Bring the current of one low-voltage coil out to the customer's busbar: 1443 A continuous, 24 kA for 2 s. Three per transformer, 900 a year.

Heights are from the floor, distances forward from the limb's axis:
- The coil's outer foil end is 850 mm high, from 360 to 1210, on a flat 100 wide at 207 forward.
- The high-voltage casting passes in front, from 262 to 320 forward, with its top at 1240; its inner face curves back to 255 at 50 mm either side of the middle. Its surface counts as live: keep 30 mm of air.
- Up to 1283 high, only 60 mm either side of the middle is free.
- An insulating standoff offers its face at 357 forward, with an M10 stud at height 1440.
- The customer's 100 mm busbar bolts on from the front, centred at height 1625, with four M12 on a 50 mm square.

The coil shifts a little when pressed and when hot. A short circuit pushes the bar sideways with 600 N at height 1525.

The bar must collect current along the whole foil edge, clear a live casting and end in a flat pad. Copper flat bar of 100 x 10 mm does all three: sawn, bent twice, drilled, and tinned at the pad. Its 1000 mm² carries 1443 A at 1.4 A/mm².

It starts at the foil's lower edge, so current enters over the full 850 mm. Above the coil it steps forward 150 mm, rising at 15°, and passes the casting's curved inner edge with 31 mm of air. The bends have an inside radius of 15 mm.

The pad ends at 1675, with four 13.5 mm holes 25 mm from its edges. The standoff's hole is also 13.5 mm, on an M10 stud, so the bar can follow the coil by 1.75 mm each way.

If the standoff took none of the 600 N, the bar at the coil's top would see 600 × 285/(10 × 100²/6) = 10 MPa in bending, and its sloping step 600 × 212/(0.312 × 100 × 10²) = 41 MPa in twist.

CAD program (CadQuery, mm):

```python
"""Phase bar."""

import math
import cadquery as cq

LV_TURNS, LV_FOIL = 15, (850, 1)
CLEAR = {4: 4.5, 8: 9, 10: 11, 12: 13.5, 16: 17.5}
BRACKET_Y = 245
COIL_Z = 330
COIL_H = 910
LV_FLAT_Y = 173
FOIL_H, FOIL_T = LV_FOIL[0], LV_FOIL[1] + 0.2  # with its layer insulation, a prepreg film that bonds the turns
LV_PACK = LV_TURNS / 3 * FOIL_T
SEAL_H = (COIL_H - FOIL_H) / 2
STICK_W = 8
LV_FLATS = [LV_FLAT_Y + k * (LV_PACK + STICK_W) for k in range(3)]  # inner faces of the coil's three packs of foil, which stand 8 apart here
LV_FRONT_Y = LV_FLATS[-1] + LV_PACK
BAR_W = 100
BAR_T = 10
BAR_EDGE_R = 1
BAR_BEND_R = 15
BAR_HOLE_PITCH = 50
CRANK_ANGLE = 15
STANDOFF_L = 51
SPACER_Z = 1440
SUPPORT_HOLE = CLEAR[12]  # wide for M10, so that the bar can follow the pressed coil
RISER_Y = BRACKET_Y + STANDOFF_L + BAR_T / 2
PHASE_Y = RISER_Y + BAR_T + STANDOFF_L
PAD_TOP = 1675
PHASE_CRANK = (LV_FRONT_Y + BAR_T / 2, PHASE_Y, 1305)  # y in the coil, y above it, z of the outer knee
BAR_FOOT = COIL_Z + SEAL_H
PHASE_SUPPORTS = (SPACER_Z,)


def bent_strip(corners, radius, width, thickness, edge_r):
    """A strip whose middle runs through the corners (y, z), on that radius."""
    middle = cq.Wire.makePolygon([cq.Vector(0, y, z) for y, z in corners]).fillet(radius)
    section = cq.Sketch().rect(width, thickness).vertices().fillet(edge_r)
    y, z = corners[0]
    return (
        cq.Workplane("XY", origin=(0, y, z))
        .placeSketch(section)
        .sweep(middle, transition="transformed")
    )


def crank_corners(crank, foot, top):
    """A bar rises out of the LV coil and steps forward over the HV coil; its origin is on the floor under the limb."""
    inner, outer, knee = crank
    drop = (outer - inner) * math.tan(math.radians(CRANK_ANGLE))
    return [(-inner, foot), (-inner, knee - drop), (-outer, knee), (-outer, top)]


crank = PHASE_CRANK
top = PAD_TOP
supports = PHASE_SUPPORTS

bar = bent_strip(crank_corners(crank, BAR_FOOT, top), BAR_BEND_R + BAR_T / 2, BAR_W, BAR_T, BAR_EDGE_R)

pad_holes = (
    cq.Workplane("XZ", origin=(0, -crank[1], top - BAR_W / 2))
    .rarray(BAR_HOLE_PITCH, BAR_HOLE_PITCH, 2, 2)
    .circle(CLEAR[12] / 2)
    .extrude(BAR_T, both=True)
)
support_holes = (
    cq.Workplane("XZ", origin=(0, -crank[1], 0))
    .pushPoints([(0, z) for z in supports])
    .circle(SUPPORT_HOLE / 2)
    .extrude(BAR_T, both=True)
)

result = bar.cut(pad_holes).cut(support_holes)
```
